- Job: drive a rod that stands 12.5 mm off the cylinder's axis.
- Datum: the bore's axis, and the piston's lower working face at z = 0.
- Barrel: bore 55. Between the end caps 16 mm is left for the piston beyond its stroke.
- Lower cap: has a pocket 48 mm across and 11 mm deep for anything below z = 0.
- Upper cap: flat, with an air duct 24 mm from the axis.
- Rod: 12 mm h6, hardened, with an M6 thread and a 1.4 mm chamfer at its lower end. It must stand rigidly square.
- Bought parts: O-ring 50.5 × 2.5, O-ring 10 × 1 for the rod's lower end, guide band 5.8 mm wide on a 52 mm root, magnet 5 × 10 mm, upright and opposite the rod.
- Load: 1,471 N down, up to 6.5 bar above.
- Quantity: 300 a year.

The off-centre rod puts 1,471 × 12.5 mm = 18.4 N·m into its socket, so the socket's depth matters most. The 16 mm body alone is too shallow to hold it well. I add a hub below, 46 mm across and 10.5 mm long, which enters the lower cap's pocket. The socket can then be 21 mm deep, and with the rod's chamfer taken off, the pressure at its ends is 6 × 18,400 / (12 × 19.6²) = 24 MPa.

Its bore is 11.97 mm for a press fit. A countersunk M6 screw from below secures the rod. Its hole opens the socket to the lower chamber, so the 10 × 1 O-ring goes in before the rod, whose chamfer squeezes it into the socket's bottom corner.

The body is 54.6 mm across, so the band guides it and not the metal. The O-ring groove has a 50.5 mm root, which squeezes the ring by 10% and keeps friction low. A boss 42 mm across and 0.5 mm high meets the upper cap and leaves the duct open.

The piston is turned from 6061-T6. Socket, screw hole and magnet hole are milled afterwards, and it is anodised.

The model, in OpenSCAD:

```openscad
// Piston. The post is pressed into a socket that reaches down into the hub, and takes the moment of the offset bore at 24 MPa.

$fn = 96;

BOTTOM = 28;
CHASSIS_T = 2;
FLOOR = BOTTOM + CHASSIS_T;
UNDER_DECK = 156;
POST_D = 12;
POST_SEAT = 21;
POST_PRESS = 0.03;
STROKE = 75;
BORE = 55;
OFFSET = 12.5;
CAP_T = 10;
LOAD_T = 15;
SPIGOT_H = 5;
BARREL_L = UNDER_DECK - LOAD_T - FLOOR - CAP_T;
PISTON_H = BARREL_L - 2 * SPIGOT_H - STROKE;
PISTON_D = 54.6;
PISTON_BOSS = 42;
BOSS_H = 0.5;
HUB = [46, 10.5];  // diameter, height
SEAL_GROOVE = [50.5, 10.5, 3.3];  // root, start, width; the O-ring has the light squeeze of an air cylinder
BAND_GROOVE = [52, 2.5, 6];
PISTON_SINK = 13.6;  // ISO 10642 M6
M6_CLEAR = 6.6;
MAGNET_SEAT = [5.1, 11];  // diameter, depth
PISTON_MAGNET_X = -21;
eps = 0.01;

module groove(size) {
    rotate_extrude()
        translate([size[0] / 2, size[1]])
            square([BORE - size[0], size[2]]);
}

// Blind hole down from z = 0, open at the top.
module seat(d, depth) {
    translate([0, 0, -depth])
        cylinder(d = d, h = depth + eps);
}

// Countersunk 90 degree screw hole, up from z = 0.
module screw_hole(d, sink, length) {
    translate([0, 0, -eps]) {
        cylinder(d = d, h = length + 2 * eps);
        cylinder(r1 = sink / 2 + eps, r2 = d / 2, h = (sink - d) / 2 + eps);
    }
}

difference() {
    union() {
        translate([0, 0, -HUB[1]])
            cylinder(d = PISTON_BOSS, h = HUB[1] + PISTON_H);
        cylinder(d = PISTON_D, h = PISTON_H - BOSS_H);
        translate([0, 0, -HUB[1]])
            cylinder(d = HUB[0], h = HUB[1] + eps);
    }
    for (size = [SEAL_GROOVE, BAND_GROOVE])
        groove(size);
    translate([OFFSET, 0, -HUB[1]])
        screw_hole(M6_CLEAR, PISTON_SINK, HUB[1] + PISTON_H);
    translate([OFFSET, 0, PISTON_H])
        seat(POST_D - POST_PRESS, POST_SEAT);
    translate([PISTON_MAGNET_X, 0, PISTON_H])
        seat(MAGNET_SEAT[0], MAGNET_SEAT[1]);
}
```
